- Carries one camera station that images small tubes at 1.5 µm a pixel. Everything on it must move as one body.
- Datum: lens axis at x 0, y 0; z 0 on the underside.
- Below: four rubber mounts, 40 mm high, M8, at x −100/260, y −74/122.
- On top:
  - feed unit, M5, at x 55/245, y ±14
  - camera column, foot 80 × 25 mm, centred at y 132.5, three M6 at x −28/0/28, tapped in its foot; 60 N with its load
  - light shade, M4, at (−70, 79) and (20, 79)
  - backlight posts, M4, at (0, ±42)
  - light controller, tapped M4 from below, at (−75, −66) and (−25, −66)
  - earth, M5, at (245, 77)
- A frame upright stands at x −145.
- Clean, dry air; 24 a year.

What blurs an image here is the lens moving against the tube, not the whole station swaying on its rubber. So the camera column and the feed share one stiff plate: 20 mm aluminium, 410 × 245 mm, running from x −130 to 280 and y −95 to 150.

The column's 60 N acts 100 mm from one mount and 260 mm from the next. Across the plate's full width that bends it about 3 µm, and the sag is constant, so focusing removes it.

Tooling plate is flat as supplied. The outline is laser cut, then the holes are drilled and tapped in a jig, and the plate is left bare. The feed, shade and posts screw into threads in the plate. The column and light controller have threads of their own, so their screws come up from below, where the 40 mm mounts leave room for the heads.

The model, in build123d:

```python
"""Station table."""

from build123d import *

CLEAR = {3: 3.4, 4: 4.5, 5: 5.5, 6: 6.6, 8: 9, 10: 11}
TABLE = (-130, 280, -95, 150)
TABLE_T = 20
DAMPERS, TABLE_EARTH = [(x, y) for x in (-100, 260) for y in (-74, 122)], (245, 77)
SLIDER_L = 56
FEED_X = 95
FEED_RANGE = (-20, 130)
COLUMN = (80, 25)
COLUMN_Y = 120
SHADE_Y = 62
LIGHT_POST_Y = 42
LIGHT_BOX_AT = (-50, -66)
CUT = Mode.SUBTRACT


def oblong(x0, x1, y0, y1, z=0.0, r=0.0, on=Plane.XY):
    with BuildSketch(on.offset(z)) as shape:
        with Locations(((x0 + x1) / 2, (y0 + y1) / 2)):
            RectangleRounded(x1 - x0, y1 - y0, r) if r else Rectangle(x1 - x0, y1 - y0)
    return shape.sketch


def block(x0, x1, y0, y1, z0, z1, r=0.0, on=Plane.XY, mode=Mode.ADD):
    extrude(oblong(x0, x1, y0, y1, z0, r, on), amount=z1 - z0, dir=on.z_dir, mode=mode)


def boss(d, z0, z1, at=((0, 0),), on=Plane.XY, mode=Mode.ADD):
    with BuildSketch(on.offset(z0)) as shape:
        with Locations(*at):
            Circle(d / 2)
    extrude(shape.sketch, amount=z1 - z0, dir=on.z_dir, mode=mode)


def holes(d, z0, z1, at=((0, 0),), on=Plane.XY):
    boss(d, z0, z1, at, on, CUT)


def on_deck(place, points):
    return [tuple((place * Pos(*p)).position)[:2] for p in points]


def slide_screws(travel):
    return [(x, y) for x in (travel[0] - SLIDER_L / 2 + 8, travel[1] + SLIDER_L / 2 - 8) for y in (-14, 14)]


COLUMN_SCREWS = [(x, 0) for x in (-28, 0, 28)]
SHADE_SCREWS = [(x, SHADE_Y + 17) for x in (-70, 20)]
LIGHT_POSTS = [(0, -LIGHT_POST_Y), (0, LIGHT_POST_Y)]
LIGHT_BOX_SCREWS = [(-25, 0), (25, 0)]

with BuildPart() as plate:
    block(*TABLE, 0, TABLE_T, 10)
    holes(CLEAR[8], 0, TABLE_T, DAMPERS)
    holes(5, 0, TABLE_T, on_deck(Pos(FEED_X, 0), slide_screws(FEED_RANGE)) + [TABLE_EARTH])
    holes(CLEAR[6], 0, TABLE_T, on_deck(Pos(0, COLUMN_Y + COLUMN[1] / 2), COLUMN_SCREWS))
    holes(4, 0, TABLE_T, SHADE_SCREWS + LIGHT_POSTS)
    holes(CLEAR[4], 0, TABLE_T, on_deck(Pos(*LIGHT_BOX_AT), LIGHT_BOX_SCREWS))

result = plate.part
```
